A robot's tilting wrist housing hangs between two fork cheeks on a pair of these pieces, 600 a year, each of which carries about 6.5 kN and one of which also passes 2,300 N m from a gear wheel. Measured inward from the cheek's outer face, an angular contact bearing 140 × 175 × 18 starts at 0, a lip seal for a 140 mm shaft has its lip at about 20 mm, and the tilting housing offers a flat seat at 34 mm with a 90 mm bore, 9 mm deep, a 70 mm cable passage, which on the wheel's side is blind and ends 13 mm behind the seat, and twelve M12 threads on a 116 mm circle, at fourteenths of a turn with two opposite places left free. The wheel has a 90 mm bore and the same holes, and seats 4 mm outside the cheek's face; a shim of about 0.5 mm sets the bearings, and on the wheel's side oil stands behind the seal.

One turned ring does everything: it centres the housing, carries bearing and seal, and takes the wheel.

A 139.99 mm journal runs from the housing's seat to the bearing's outer face. A 152 mm collar, 3.5 mm thick, presses on the inner ring through the shim. At either end a spigot 8 mm long centres the neighbour: 89.97 mm for the housing and 89.99 mm for the wheel, where the teeth need the closer fit.

Twelve 13.5 mm holes let the M12 screws pass right through into the housing. The torque goes by friction: 2,300 N m / 58 mm / 12 = 3.3 kN a screw. The bore is 70 mm, like the cable passage. On the wheel's side oil gets into it and into the screw holes, and the housing's seat lies beyond the lip seal, so the ring is screwed down there on flange sealant.

I turn it from 42CrMo4 tube, because it can be hardened for the seal's lip and then ground. A 20° lead-in, 3.5 mm deep, lets the lip slide on; it ends 24 mm from the cheek's face, clear of the lip.

The part in CadQuery (millimetres):

```python
"""Trunnion. z = 0 is the cheek's outer face, and z points outward, to the wheel."""

import math
import cadquery as cq

PILOT_PLAY = 0.03
PUSH_FIT = 0.01
RAMP, SEAL_LEAD_INS = 20, (2.25, 3.5)  # DIN 3760: angle, and depths on shafts to 95 and over 130 mm
SHIM = 0.5  # chosen at assembly, to set a pair of bearings
CLEARANCE = {3: 3.2, 5: 5.5, 6: 6.6, 8: 9, 10: 11, 12: 13.5, 16: 17.5, 20: 22, 24: 26}


def spread(count, start=0):
    return tuple(start + 360 * k / count for k in range(count))


WHEEL_BORE = 90
WHEEL_CIRCLE = 116
WHEEL_FOOT = 4
WHEEL_SPIGOT = 8
TRAIN_5_WALL = 130
TILT_BEARING = (140, 175, 18)
TILT_WIDTH = 202
TRUNNION_RECESS, TRUNNION_BORE, TRUNNION_COLLAR = 5, 70, 152


def polar(radius, angle):
    return radius * math.cos(math.radians(angle)), radius * math.sin(math.radians(angle))


WHEEL_ANGLES = tuple(a for a in spread(14) if a % 180)  # clear of the cables' way

SPIGOT_D = WHEEL_BORE - PILOT_PLAY
WHEEL_PILOT = WHEEL_BORE - PUSH_FIT
TRUNNION_FOOT = TILT_WIDTH / 2 - TRUNNION_RECESS - TRAIN_5_WALL

edge = 0.5
start = TRUNNION_FOOT - WHEEL_SPIGOT
end = WHEEL_FOOT + WHEEL_SPIGOT
spigot, seat, collar, pilot, bore = (
    d / 2 for d in (SPIGOT_D, TILT_BEARING[0] - PUSH_FIT, TRUNNION_COLLAR, WHEEL_PILOT, TRUNNION_BORE)
)
lead_in = SEAL_LEAD_INS[1]

# Half section as (radius, height); all outer corners are chamfered
profile = [
    (spigot - edge, start),
    (spigot, start + edge),
    (spigot, TRUNNION_FOOT),
    (seat - lead_in, TRUNNION_FOOT),
    (seat, TRUNNION_FOOT + lead_in / math.tan(math.radians(RAMP))),
    (seat, SHIM),
    (collar - edge, SHIM),
    (collar, SHIM + edge),
    (collar, WHEEL_FOOT - edge),
    (collar - edge, WHEEL_FOOT),
    (pilot, WHEEL_FOOT),
    (pilot, end - edge),
    (pilot - edge, end),
    (bore + edge, end),
    (bore, end - edge),
    (bore, start + edge),
    (bore + edge, start),
]

body = cq.Workplane("XZ").polyline(profile).close().revolve(360, (0, 0, 0), (0, 1, 0))

holes = (
    cq.Workplane("XY", origin=(0, 0, WHEEL_FOOT))
    .pushPoints([polar(WHEEL_CIRCLE / 2, a) for a in WHEEL_ANGLES])
    .circle(CLEARANCE[12] / 2)
    .extrude(-(WHEEL_FOOT - TRUNNION_FOOT + 1))
)

result = body.cut(holes)
```
